Between the last reducer of a welding robot's wrist and its tool flange sits an adapter, needed 60 times a year. Datum: the reducer's output face, positive toward the tool.

- Output: 46 mm across, six M4 on a 36 circle from 30°, one 4 mm dowel hole on that circle at 0°.
- The reducer's fixed case is 56 mm across and ends at −3. Screw heads on its wider flange reach −12. Spatter must not get into the gap round the output.
- Tool flange: 78 mm across, rear face at +8, with a 25 mm centring bore. It is held by six M4 on a 67 circle from 30° and clocked by a 6 mm pin, 20 mm from the axis at 180°, which enters 6 mm.
- Nothing but the centring may stand above +8.
- Torque 5.4 N m, 18 N m at peak.
- The wrist's zero position must be visible. The wrist body, which doesn't turn with the output, has a 3 mm dot for it at 180°, at −28.

Only 8 mm lies between output and tool flange, and the output's screw heads must disappear in it. Counterbores 4.4 mm deep sink the M4 heads and leave 3.6 mm under them. That thin web is why the hub is of C45 and not aluminium.

It is turned to 78 mm, like the tool flange. A 2 mm recess centres it on the output, and a 24.94 mm spigot centres the flange. The rim reaches back to −10 round the fixed case with 1 mm of air, so spatter has no straight way in, and it stays 2 mm clear of the screw heads.

The rim is 18 mm deep, which gives the outer M4 threads a full 9 mm. The 4 mm dowel clocks the hub: 18 N m at 18 mm radius is 1,000 N, or 80 MPa in shear, even without friction. A drilled dot on the rim marks zero.

The model, in build123d:

```python
"""Twist hub. z = 0 is the wrist's bend axis, and z points toward the tool; the reducer's output face, the brief's datum, is at z = 187."""

import math
from collections import namedtuple
from build123d import *

UP = Rot(0, 0, 0)
BACK = Rot(0, -90, 0)
UNDER_Z = (Align.CENTER, Align.CENTER, Align.MAX)


def polar(r, angle):
    return r * math.cos(math.radians(angle)), r * math.sin(math.radians(angle))


def circle_of(d, count, z=0, start=0):
    return [Pos(*polar(d / 2, start + 360 * k / count), z) for k in range(count)]


def within(frame, places, then=UP):
    return [frame * place * then for place in places]


PITCH = {3: 0.5, 4: 0.7, 5: 0.8, 6: 1, 8: 1.25, 10: 1.5, 12: 1.75, 16: 2}
TAP_DRILL = {3: 2.5, 4: 3.3, 5: 4.2, 6: 5, 8: 6.8, 10: 8.5, 12: 10.2, 16: 14}
CLEAR = {3: 3.4, 4: 4.5, 5: 5.5, 6: 6.6, 8: 9, 10: 11, 12: 13.5, 16: 17.5}
MARK_D, MARK_DEPTH = 3, 2  # a dot on each side of a joint; the two stand in line at its zero
SLIP = 0.06
LEAD = 0.4  # lead-in of bores and spigots
Reducer = namedtuple("Reducer", "flange flange_t bolts count m pilot below top out_d out_z out_bolts out_count out_m out_bore in_bore in_d hub_d hub_z hub_bolts hub_m")
HOLLOW_RV = Reducer(222, 22, 205, 8, 10, 186, 25, 45, 150, 50, 120, 6, 10, 50, 54, 70, 90, -40, 74, 5)  # waist and positioners
SHOULDER_RV = Reducer(190, 24, 176, 12, 8, 160, 24, 47, 135, 52, 105, 6, 12, 28.2, 40, 52, 0, 0, 0, 0)
ELBOW_RV = Reducer(146, 20, 135, 12, 6, 122, 20, 40, 105, 45, 80, 6, 10, 28.2, 40, 52, 0, 0, 0, 0)
TWIST_WAVE = Reducer(74, 7, 65, 8, 3, 56, 12, 19, 46, 22, 36, 6, 4, 10, 8, 16, 0, 0, 0, 0)
CYCLOIDAL = HOLLOW_RV, SHOULDER_RV, ELBOW_RV
SPIGOT_H = 2.5
WRIST_L = 205
BODY_FRONT = 165
TOOL_D = 78
TOOL_RECESS = 25
TOOL_DOWEL = Pos(-20, 0)
TOOL_T, TOOL_RIM_BOLTS = 10, circle_of(67, 6, start=30)


def spun(profile, at=UP, mode=Mode.ADD):
    """Revolves (radius, height) corners about the z axis of a place."""
    section = Face(Wire.make_polygon([(r, 0, z) for r, z in profile]))
    add(at * Solid.revolve(section, 360, Axis.Z), mode=mode)


def bore(places, d, depth):
    with Locations(*places):
        Cylinder(d / 2, depth, align=UNDER_Z, mode=Mode.SUBTRACT)


def tap(places, m, depth):
    """A blind thread, drilled three pitches deeper."""
    bore(places, m, depth)
    bore(places, TAP_DRILL[m], depth + 3 * PITCH[m])


def mark(*places):
    bore(within(UP, places, Pos(0, 0, 1)), MARK_D, MARK_DEPTH + 1)


def output_bolts(unit, z):
    return circle_of(unit.out_bolts, unit.out_count, z, 30)


def output_dowels(unit, z):
    return circle_of(unit.out_bolts, 2 if unit in CYCLOIDAL else 1, z)


def led_in(profile):
    """An anticlockwise (radius, height) profile with its square outside corners chamfered."""
    points, out = [Vector(*p) for p in profile], []
    for before, p, after in zip(points[-1:] + points, points, points[1:] + points[:1]):
        a, b = (p - before).normalized(), (after - p).normalized()
        out += [p - a * LEAD, p + b * LEAD] if p.X > 0 and a.cross(b).Z > 0.99 else [p]
    return [(p.X, p.Y) for p in out]


TWIST_OUT_X = BODY_FRONT + TWIST_WAVE.out_z
TWIST_HUB_X, TWIST_GRIP, TOOL_SPIGOT_R = WRIST_L - TOOL_T, 3.6, (TOOL_RECESS - SLIP) / 2
TWIST_HUB = [(0, TWIST_OUT_X), (TWIST_WAVE.out_d / 2, TWIST_OUT_X), (TWIST_WAVE.out_d / 2, TWIST_OUT_X - 2), (TWIST_WAVE.pilot / 2 + 1, TWIST_OUT_X - 2), (TWIST_WAVE.pilot / 2 + 1, 177),
             (TOOL_D / 2, 177), (TOOL_D / 2, TWIST_HUB_X), (TOOL_SPIGOT_R, TWIST_HUB_X), (TOOL_SPIGOT_R, TWIST_HUB_X + SPIGOT_H), (0, TWIST_HUB_X + SPIGOT_H)]

face = Pos(0, 0, TWIST_HUB_X)
with BuildPart() as part:
    spun(led_in(TWIST_HUB))
    bore(output_bolts(TWIST_WAVE, TWIST_HUB_X), CLEAR[4], 10)
    bore(output_bolts(TWIST_WAVE, TWIST_HUB_X), 7.5, TWIST_HUB_X - TWIST_OUT_X - TWIST_GRIP)
    bore(output_dowels(TWIST_WAVE, TWIST_HUB_X), 4, 10)
    bore([face * TOOL_DOWEL], 6, 10)
    tap(within(face, TOOL_RIM_BOLTS), 4, 9)
    mark(Pos(-TOOL_D / 2, 0, 182) * BACK)

result = part.part
```
